This upright plate forms one cheek of a quadcopter's camera cage. Two identical ones stand 23.5 mm apart. Coordinates are (y, h): y from the craft's middle with the nose negative, h up from the floor plate's upper face.

- Floor plate, 2.5 mm thick: a tab 6 mm long at y −68, and a slot 6.5 × 3.7 mm at y −50.7. Behind y −60.3 the floor runs on under the cheek; ahead of that only the tab reaches past the cheek's inner face. Its screw heads reach h −4.15, where the craft stands.
- Deck, 2 mm thick, underside at h 28: a slot 13.9 × 2.8 mm at y −52.7.
- A brace tab, 6.2 × 2.5 mm, at y −53 with its top at h 27.9, pulls up with 20 N.
- A cross bar's M3 screw at (−72.5, 4.1).
- A soft camera mount centred on (−63, 14.1), its slanted plug about 21.5 × 12 mm.

The plate must swing in sideways over the tabs. Propeller tips pass 7.5 mm outside its inner face. Expect crashes. We need 4,000 a year, light and cheap.

Tabs do most of the fastening, so the plate needs only one screw hole. I rout it from 2.5 mm phenolic laminate, which is light and cheap, and with its screw heads stays inside the 7.5 mm.

A foot 5.6 mm long stands in the floor's slot. A tab 13.6 mm long fills the deck's slot with 0.3 mm of play. The slots for floor tab and brace are 0.4 mm longer than their tabs, because the plate swings over them.

The brace pulls on the bridge above its slot, 2.1 mm high. Taking 20 N in mid-span, 20 × 6.6 / 4 = 33 N mm over 1.84 mm³ gives 18 MPa.

The chin reaches down to h −4.15, level with the screw heads, so the craft stands on it too. The camera mount's window is a slanted, rounded four-sided hole: its shape stops the mount from turning. Inside corners at tabs and slots are relieved for the cutter.

CAD program (CadQuery, mm):

```python
"""Side plate. Its x is the frame's y, and its y the height above the bottom plate."""

import cadquery as cq

PLATE_T = 2.5  # bottom plate, side plates and brace
DECK_T = 2
STANDOFF_L = 28
BUTTON = {3: (5.7, 1.65, 2), 2.5: (4.7, 1.4, 1.5)}  # ISO 7380: head diameter, head height, key
BOTTOM_Z = BUTTON[3][1]  # the frame stands on its screw heads
FLOOR_Z = BOTTOM_Z + PLATE_T
M3_CLEAR = 3.2
RELIEF_R = 1.05  # cutter relief at the root of a tab
MORTISE_R = 0.8  # cutter relief in the corners of a slot
TAB_PLAY = 0.3  # takes up the sheet's thickness and the router's scatter
TAB_LEAD = 0.4  # rounded tab corners lead into the slots
SWING_PLAY = 0.4  # the side plates swing in over the tabs of bottom plate and brace
NOSE_TAB_Y, NOSE_TAB_L = -68, 6
FOOT_Y, FOOT_L = -50.5, 5.6
HOOK_Y = -60.7  # rear edge of the side plate's chin
TOP_TAB_Y, TOP_TAB_L = -52.7, 13.6
BRACE_Y, BRACE_TAB_L = -53, 6.2
BRACE_DRAW = 0.1  # a screw draws deck and brace together by this much, with about 40 N: 20 N on each side plate
CROSS_BAR = (-72.5, 4.1)  # the hole for its screw
INSERT_AT = (-63, 14.1)
INSERT_WINDOW = [(-12.5, -6, 2.3), (5.4, -6, 7), (12.5, 6, 2.3), (-5.4, 6, 7)]
SIDE_OUTLINE = [  # (y, height, radius), all round
    (-74.3, -FLOOR_Z, 3), (-62.3, -FLOOR_Z, 2), (HOOK_Y, -2, 1), (HOOK_Y, 0, 0),
    (FOOT_Y - FOOT_L / 2, 0, 0), (FOOT_Y - FOOT_L / 2, -PLATE_T, TAB_LEAD), (FOOT_Y + FOOT_L / 2, -PLATE_T, TAB_LEAD), (FOOT_Y + FOOT_L / 2, 0.5, 1),
    (-50.8, 11, 2), (-41, STANDOFF_L, 0.5),
    (TOP_TAB_Y + TOP_TAB_L / 2, STANDOFF_L, 0), (TOP_TAB_Y + TOP_TAB_L / 2, STANDOFF_L + DECK_T, TAB_LEAD), (TOP_TAB_Y - TOP_TAB_L / 2, STANDOFF_L + DECK_T, TAB_LEAD), (TOP_TAB_Y - TOP_TAB_L / 2, STANDOFF_L, 0),
    (-67.6, STANDOFF_L, 1), (-79.3, 10, 5),
]


def outline(corners):
    """A plate through corners (x, y, radius)."""
    body = cq.Workplane("XY").polyline([c[:2] for c in corners]).close().extrude(PLATE_T)
    for x, y, radius in corners:
        if radius:
            corner = cq.selectors.NearestToPointSelector((x, y, PLATE_T / 2))
            body = body.edges("|Z").edges(corner).fillet(radius)
    return body


def both_sides(points):
    return [(side * x, y) for x, y in points for side in (1, -1)]


def reliefs(corners, radius=RELIEF_R):
    """Centres of dog-bones in inside corners (x, y, way to the open side in x, in y)."""
    return [(x + dx * radius * 2 / 3, y + dy * radius * 2 / 3) for x, y, dx, dy in corners]


def mortise(length, width):
    """A slot along x for a tab: T-bones on its -y side, dog-bones on the other."""
    bones = both_sides([(length / 2 - MORTISE_R, -width / 2)])
    bones += reliefs([(side * length / 2, width / 2, -side, -1) for side in (1, -1)], MORTISE_R)
    slot = cq.Sketch().rect(length, width).push(bones).circle(MORTISE_R).reset().clean()
    return cq.Workplane("XY").placeSketch(slot).extrude(PLATE_T)


roots = [(HOOK_Y, 0, 1, -1), (FOOT_Y - FOOT_L / 2, 0, -1, -1)] + [(TOP_TAB_Y + way * TOP_TAB_L / 2, STANDOFF_L, way, 1) for way in (1, -1)]
root_reliefs = cq.Workplane("XY").pushPoints(reliefs(roots)).circle(RELIEF_R).extrude(PLATE_T)
window = outline(INSERT_WINDOW).translate((*INSERT_AT, 0))
nose_slot = (
    mortise(NOSE_TAB_L + SWING_PLAY, PLATE_T + TAB_PLAY)
    .rotate((0, 0, 0), (0, 0, 1), 180)
    .translate((NOSE_TAB_Y, -PLATE_T / 2, 0))
)
brace_slot = mortise(BRACE_TAB_L + SWING_PLAY, PLATE_T + TAB_PLAY).translate(
    (BRACE_Y, STANDOFF_L - BRACE_DRAW - (PLATE_T + TAB_PLAY) / 2, 0)
)
screw_hole = cq.Workplane("XY").moveTo(*CROSS_BAR).circle(M3_CLEAR / 2).extrude(PLATE_T)

result = (
    outline(SIDE_OUTLINE)
    .cut(root_reliefs)
    .cut(window)
    .cut(nose_slot)
    .cut(brace_slot)
    .cut(screw_hole)
)
```
